The electronics of a fire robot sit on one removable shelf above its drive motors. Positions are (x, y) in mm in the hull's frame.

- It rests on two flanges, from y ±231 to ±261, held by M6 screws at (-650, ±242) and (-130, ±242). Room: x -674 to -60.
- M5 feet, four in a rectangle: drivers at (-565, ±165), 174 × 90; controller at (-315, 0), 154 × 90.
- M5 feet, two along x: radio (-385, 175), 104 apart; converter (-365, -175), 154; actuator driver (-215, 105), 154; contactor (-195, -95), 84; fuse (-462, 0), 94.
- Circuit board at (-590, 0): six M3 screws, at x offsets of -60, 0 and 60 and y offsets of ±35.
- Motor leads rise in grommets for 26 mm holes, at x -237, -197 and -157, y ±180.
- Load: 6 kg of units, 5 g shocks. It should spread their heat.
- 60 a year.

Fixing from above matters most here, because nobody can reach a nut under the shelf. I choose 6 mm aluminium 5052: thick enough to tap, light, and a good spreader of heat. M5 gets 7.5 turns in it and M3 gets 12.

The plate is laser cut to 560 × 510 mm with 8 mm corners, and its holes are drilled in a jig. The width stops 6 mm short of each flange's outer edge and still laps the flange by 24 mm.

There are 22 threads for unit feet and six for the board. Six 26 mm holes take the lead grommets. Four 7.5 mm holes give the M6 fixing screws some play.

Stiffness is ample. Plate and units weigh about 10.4 kg; at 5 g, over the 462 mm between flanges, they bend the plate with about 9 MPa.

CAD program (build123d, mm):

```python
"""Equipment tray."""

import math
from build123d import *

THICK = 6
BOX_Y = 261
TRAY_X = (-670, -110)
TRAY_SCREWS = [(x, y) for x in (-650, -130) for y in (-242, 242)]
LEAD_HOLE = 26
SPROCKET = (-557, 429)
GEARBOX = 140
GEARBOX_Y = 250
UNITS = {"Right driver": (-565, -165, 190, 110, 45), "Left driver": (-565, 165, 190, 110, 45), "Controller": (-315, 0, 170, 110, 35),
         "Radio": (-385, 175, 120, 80, 30), "Converter": (-365, -175, 170, 90, 38), "Actuator driver": (-215, 105, 170, 90, 32),
         "Contactor": (-195, -95, 100, 64, 48), "Fuse": (-462, 0, 110, 44, 34)}
BOARD_AT = (-590, 0)
BOARD_HOLES = (120, 70)
MOTOR_Y, MOTOR_SOCKETS = GEARBOX_Y - GEARBOX / 2, (320, 360, 400)  # power, encoder, brake


def toward(p, length, angle):
    return p[0] + length * math.cos(math.radians(angle)), p[1] + length * math.sin(math.radians(angle))


def carried(origin, angle, p):
    """The point p of a frame that lies at origin, turned by angle."""
    return toward(toward(origin, p[0], angle), p[1], angle + 90)


def outline(corners):
    """A polygon; a third number rounds that corner."""
    with BuildSketch() as sketch:
        Polygon(*(c[:2] for c in corners), align=None)
        for r in sorted({c[2] for c in corners if len(c) > 2 and c[2]}):
            fillet([v for v in sketch.vertices() if any(c[2:] == (r,) and math.dist(c[:2], (v.X, v.Y)) < 1e-4 for c in corners)], r)
    return sketch.sketch


def frame(x0, x1, y0, y1, r=0):
    return outline([(x0, y0, r), (x1, y0, r), (x1, y1, r), (x0, y1, r)])


def discs(d, *places):
    with BuildSketch() as sketch:
        with Locations(*places):
            Circle(d / 2)
    return sketch.sketch


def pairs(xs, y):
    return [(x, s * y) for x in xs for s in (-1, 1)]


def feet(x, y, length, width, height=None):
    """Screw holes in the end flanges of a bought unit."""
    return [(x + a * (length / 2 - 8), y + b * (width / 2 - 10)) for a in (-1, 1) for b in ((-1, 1) if width > 100 else (0,))]


CUT = Mode.SUBTRACT


def lying(shape, t, *holes):
    """A flat plate that lies on z = 0."""
    with BuildPart() as plate:
        with BuildSketch():
            add(shape)
            for hole in holes:
                add(hole, mode=CUT)
        extrude(amount=t)
    return plate.part


BOARD_SCREWS = [(a * BOARD_HOLES[0] / 2, b * BOARD_HOLES[1] / 2) for a in (-1, 0, 1) for b in (-1, 1)]
UNIT_SCREWS = [p for unit in UNITS.values() for p in feet(*unit)]
MOTOR_LEADS = pairs([SPROCKET[0] + x for x in MOTOR_SOCKETS], MOTOR_Y)

standoffs = [carried(BOARD_AT, 0, p) for p in BOARD_SCREWS]

result = lying(frame(*TRAY_X, 6 - BOX_Y, BOX_Y - 6, 8), THICK, discs(7.5, *TRAY_SCREWS), discs(5, *UNIT_SCREWS), discs(3, *standoffs),
             discs(LEAD_HOLE, *MOTOR_LEADS))
```
